- Passes torque from a gearbox shaft to a track sprocket: 35 N·m rated, 70 N·m peak, both ways.
- Datum: the shaft's shoulder, 17 across.
- Shaft: 14 diameter, 21 long, with an M5 thread in its end. Its key is 5 wide and 18 long, and its top stands 9 mm from the axis.
- An end washer, 20 across, must clamp the hub against the shoulder.
- Sprocket: its web lies 3 to 9 mm from the shoulder and has a square hole of 32.4 with corner radii of 6.7. It runs on bearings of its own, so the hub mustn't load the shaft sideways.
- The hub enters the square blind, shaft end first, when the track unit is closed.
- Two a year.

The key sets the material. At 70 N·m it presses with 70 / 0.007 = 10 kN on a flank of 18 × 2 mm, about 280 MPa. That leaves aluminium no margin, so I mill the hub from 42CrMo4 and broach the keyway.

Outside it is a 32 mm square with corner radii of 6.5. In the sprocket's hole that leaves 0.2 mm on every side. The square turns the sprocket but lets it find its own centre, so the gearbox bearing sees no side load from the track. Over the keyway 6.7 mm of steel remains.

The hub is 22 mm long, 1 mm more than the shaft. The washer so bears on the hub and not on the shaft's end, and the screw really clamps. A 2 mm chamfer round the leading end guides the square into a hole that the fitter can't see.

CAD program (CadQuery, mm):

```python
"""Drive hub. Keyed on the gearbox's shaft, and clamped to its shoulder by an end screw. It passes only torque to the sprocket, which runs on the wheel's own bearings.
z = 0 is the middle of the sprocket's web. The shaft's shoulder lies at z = 6, and the shaft points from there toward -z."""

import cadquery as cq

LEAD_IN = 0.5
DRIVE_HUB = 32
DRIVE_HUB_CORNER = 6.5
DRIVE_HUB_Z = (-16, 6)
DRIVE_HUB_NOSE = 2
GEARBOX_SHAFT, KEY_WIDTH, KEYWAY_TO = 14, 5, 9.3  # DIN 6885

nose, end = DRIVE_HUB_Z
hub = (
    cq.Workplane("XY", origin=(0, 0, nose))
    .rect(DRIVE_HUB, DRIVE_HUB)
    .extrude(end - nose)
    .edges("|Z")
    .fillet(DRIVE_HUB_CORNER)
    .faces("<Z")
    .chamfer(DRIVE_HUB_NOSE)
    # A bore with a lead-in.
    .faces(">Z")
    .workplane(origin=(0, 0, end))
    .cskHole(GEARBOX_SHAFT, GEARBOX_SHAFT + 2 * LEAD_IN, 90)
    # DIN 6885 keyway
    .faces(">Z")
    .workplane(origin=(0, 0, end))
    .moveTo(KEYWAY_TO / 2, 0)
    .rect(KEYWAY_TO, KEY_WIDTH)
    .cutThruAll()
)

result = hub
```
